Beans for a hand coffee mill wait in this hopper, which also carries the fixed ring burr. Heights are from the top face of an 11 mm wooden board with an 81 mm hole. A dome covers the hopper: its recess is 107.00 mm wide with its ceiling at +3, it leaves room for a lip up to +8.5 and 85 mm across, and its 15 mm shaft sleeve hangs down to -13. Four M3 countersunk bolts pass through the board at radius 49 mm. Midway between them, at radius 51 mm, four M2 screws from the dome reach -1.6 over pockets 6 mm wide and 2.5 mm deep. The ring's flange seats at -27, its 42.96 mm spigot rises 5 mm further, its inlet is 37 mm wide, and three M3 screws at radius 26 mm enter by 7 mm. It must hold 67 cm³ of beans, run the ring true to the dome and take 8 N m. Food contact, dry; 10,000 a year.

Capacity and true running decide this part. A curved bowl 74 mm across at the mouth narrows to the ring's 37 mm inlet, and a lip 8 mm high adds depth above the board. Around the sleeve this leaves about 86 cm³.

It is a zinc die casting, which forms bowl, flange and screw bosses together. The rim, 106.96 mm across, and the 43.00 mm ring seat are then turned in one chucking, so each has 0.04 mm of play and both share one axis. The seat is 5.3 mm deep, so the ring stops on its flange and not on its spigot.

At 8 N m the ring's three screws take about 103 N each and the four bolts about 41 N. The M3 threads are 8 mm deep in their own bosses. Bosses 2 mm high under the 3 mm flange lengthen the M2 threads and fit the board's pockets. Nickel over copper keeps the beans off bare zinc.

The part in CadQuery (millimetres):

```python
"""Hopper."""

import cadquery as cq

SCREW_R = 51
SCREW_D = 2
REGISTER_R, SEAT_R, FIT = 53.5, 21.5, 0.04      # turned seats centre the hopper in the dome and the ring burr in the hopper
HOPPER_R = REGISTER_R - FIT / 2
HOPPER_T, HOPPER_DEPTH, HOPPER_TURN, BOSS_H = 3, 42, 45, 2
CAST_STOCK = 0.3                                # on the faces that are turned
BOLT_R = 49
BOLT_CLEAR = 3.4
BOLT_HEAD = 6.72
BOLT_SINK = 0.2
LIP_H, MOUTH_R = 8, 37
RING_H = 20
RING_MOUTH = 18.5
EARS = 3
EAR_AT = 26
EAR_Z = 12
EAR_T = 3
RING_SCREW_D = 3
RING_PILOT, RING_THREAD = (2.5, 9.5), 8
SEAT_Z, THROAT_Z = EAR_Z + EAR_T - HOPPER_DEPTH, RING_H + 0.3 - HOPPER_DEPTH


def turned(*steps):
    """A solid about z from its half section: (r, z) draws a line, (r, z, radius) also rounds that corner, ((r, z), (r, z)) draws an arc."""
    section = cq.Sketch()
    here = steps[0]
    for step in (*steps[1:], steps[0]):
        if isinstance(step[0], tuple):
            section = section.arc(here, *step)
            here = step[1]
        else:
            section = section.segment(here, step[:2])
            here = step[:2]
    section = section.assemble()
    for r, z, radius in (step for step in steps if len(step) == 3):
        section = section.vertices(cq.selectors.NearestToPointSelector((r, z, 0))).fillet(radius).reset()
    return cq.Workplane("XZ").placeSketch(section).revolve(360, (0, 0, 0), (0, 1, 0))


def drilled(d, depth):
    """A blind hole up from z = 0, with the drill's point."""
    return turned((0, 0), (d / 2, 0), (d / 2, depth), (0, depth + 0.3 * d))


def bowl():
    """The room for the beans."""
    throat = THROAT_Z - CAST_STOCK
    return turned((0, LIP_H), (MOUTH_R, LIP_H), (MOUTH_R - 0.3, 0), ((29, -11.2), (RING_MOUTH, -19.7)), (RING_MOUTH - 0.1, throat), (0, throat))


def hopper_casting():
    seat, throat, foot, rim = SEAT_R - CAST_STOCK, THROAT_Z - CAST_STOCK, SEAT_Z - CAST_STOCK, HOPPER_R + CAST_STOCK
    # Seat for the ring burr, bowl, flange and lip
    body = turned((0, throat), (seat - 0.2, throat, 0.3), (seat, foot), (23.7, foot),
                  (23.98295, -19.07729), ((24.09480, -18.65221), (24.37811, -18.31615)), ((30.6, -12.7), (38.6, -1.2)),
                  (39.4, 0, 0.6), (rim, 0), (rim, HOPPER_T - 0.7), (rim - 0.7, HOPPER_T),
                  (MOUTH_R + 2.2, HOPPER_T, 0.6), (MOUTH_R + 2, LIP_H), (0, LIP_H))
    # Bosses for the ring's screws and for the dome's
    ring_boss = cq.Solid.makeCone(3, 3.2, 14.3)
    dome_boss = cq.Solid.makeCone(2.1, 2.2, BOSS_H)
    ring_bosses = (
        cq.Workplane("XY", origin=(0, 0, foot))
        .polarArray(EAR_AT, 0, 360, EARS)
        .eachpoint(lambda loc: ring_boss.moved(loc), True)
    )
    dome_bosses = (
        cq.Workplane("XY", origin=(0, 0, -BOSS_H))
        .polarArray(SCREW_R, -HOPPER_TURN, 360, 4)
        .eachpoint(lambda loc: dome_boss.moved(loc), True)
    )
    return body.union(ring_bosses).union(dome_bosses).cut(bowl())


# Rim, foot and seat are turned in one chucking
hopper = hopper_casting().intersect(
    turned((0, THROAT_Z), (SEAT_R, THROAT_Z, 0.2), (SEAT_R, SEAT_Z), (HOPPER_R, SEAT_Z), (HOPPER_R, LIP_H), (0, LIP_H))
)

pilot = drilled(*RING_PILOT).val()
ears = cq.Workplane("XY", origin=(0, 0, SEAT_Z)).polarArray(EAR_AT, 0, 360, EARS)
hopper = hopper.cut(ears.eachpoint(lambda loc: pilot.moved(loc), True))
hopper = hopper.cut(
    cq.Workplane("XY", origin=(0, 0, SEAT_Z))
    .polarArray(EAR_AT, 0, 360, EARS)
    .circle(RING_SCREW_D / 2)
    .extrude(RING_THREAD)
)

flange = cq.Workplane("XY", origin=(0, 0, HOPPER_T))
hopper = hopper.copyWorkplane(flange).polarArray(SCREW_R, -HOPPER_TURN, 360, 4).hole(SCREW_D)
hopper = (
    hopper.copyWorkplane(flange)
    .polarArray(BOLT_R, 0, 360, 4)
    .cskHole(BOLT_CLEAR, BOLT_HEAD + 2 * BOLT_SINK, 90)
)

result = hopper
```
